Inside a cryopump's helium refrigerator, this body slides 25 mm up and down 72 times a minute, holds the first regenerator and sends cold gas along the wall of a copper heat station. It runs in a 76 mm cylinder, whose lowest 40 mm is the station's bare copper at 76.2 mm, and stops 1.5 mm above the floor; measured from its lower end, a cap with an M62 x 2 plug 13 mm long closes it at 158 mm, the regenerator needs a space 60 mm across and 105 mm long with its 3 mm end discs, and a second displacer hangs by a 19.8 mm neck, 25 mm long, on a 5 mm cross pin at 14 mm. The top is near 300 K and the bottom near 65 K, the drive pulls with up to 250 N, gas must also pass down through the neck, and 400 are needed a year.

With 235 K between its ends, the body must conduct little, so it is turned from phenolic laminate. Its 7.85 mm wall leaks about 1,670 mm² × 0.0003 W/mm K × 235 K / 105 mm = 1.1 W.

At 75.7 mm it has 0.15 mm of play a side in the cylinder and 0.25 mm in the station. Four 6 mm ports, 32 mm up, open into a shallow groove that spreads the gas all round. From there it has to run down the narrow gap along the copper, where it picks up heat. A plain hole in the end would miss that wall.

The regenerator's lower disc rests on a 5 mm ledge. The 2 mm recess under it collects gas from most of the disc and feeds a 10 mm bore, which serves both the ports and the second stage.

The 20 mm socket leaves the neck 0.2 mm of play, so the lower displacer can follow its own cylinder. The 158 mm length is held to 0.1 mm, as only 1.5 mm is left at the floor.

The part in OpenSCAD (millimetres):

```openscad
/* First displacer. */

$fn = 192;

M62F = [62, 2];
BORE_1 = 76;
BODY_1_L = 158;
CORE_1 = 60;
CORE_1_Z = 40;
PLAY_1 = 0.3;
CAP_THREAD = 16;
PLENUM = 2;
PLENUM_1 = 50;
LINK_BORE = 10;
OUTLET_1 = [6, 32];
OUTLET_ANGLES = [45:90:315];
PIN_D = 5;
PIN_Z = 14;
NECK_D = 20;
NECK_L = 26;

BODY_R = (BORE_1 - PLAY_1) / 2;
BEVEL = 1;
GROOVE_R = (BORE_1 - 2.5) / 2;
GROOVE_W = 8;

module barrel() {
    rotate_extrude()
        polygon([
            [NECK_D / 2, 0],
            [BODY_R - BEVEL, 0],
            [BODY_R, BEVEL],
            // spreads the gas all round
            [BODY_R, OUTLET_1[1] - GROOVE_W / 2],
            [GROOVE_R, OUTLET_1[1] - GROOVE_W / 2],
            [GROOVE_R, OUTLET_1[1] + GROOVE_W / 2],
            [BODY_R, OUTLET_1[1] + GROOVE_W / 2],
            [BODY_R, BODY_1_L],
            // bore, from the top down
            [M62F[0] / 2, BODY_1_L],
            [M62F[0] / 2, BODY_1_L - CAP_THREAD],
            [CORE_1 / 2, BODY_1_L - CAP_THREAD],
            [CORE_1 / 2, CORE_1_Z],
            [PLENUM_1 / 2, CORE_1_Z],
            [PLENUM_1 / 2, CORE_1_Z - PLENUM],
            [LINK_BORE / 2, CORE_1_Z - PLENUM],
            [LINK_BORE / 2, NECK_L],
            [NECK_D / 2, NECK_L]
        ]);
}

module pin_hole(z, d = PIN_D) {
    translate([0, 0, z])
        rotate([0, 90, 0])
            cylinder(d = d, h = BORE_1, center = true);
}

// Side ports, from which the gas sweeps the narrow gap between displacer and heat station.
module outlets(d, z) {
    for (angle = OUTLET_ANGLES)
        translate([0, 0, z])
            rotate([0, 90, angle])
                cylinder(d = d, h = BORE_1 / 2);
}

difference() {
    barrel();
    outlets(OUTLET_1[0], OUTLET_1[1]);
    pin_hole(PIN_Z);
}
```
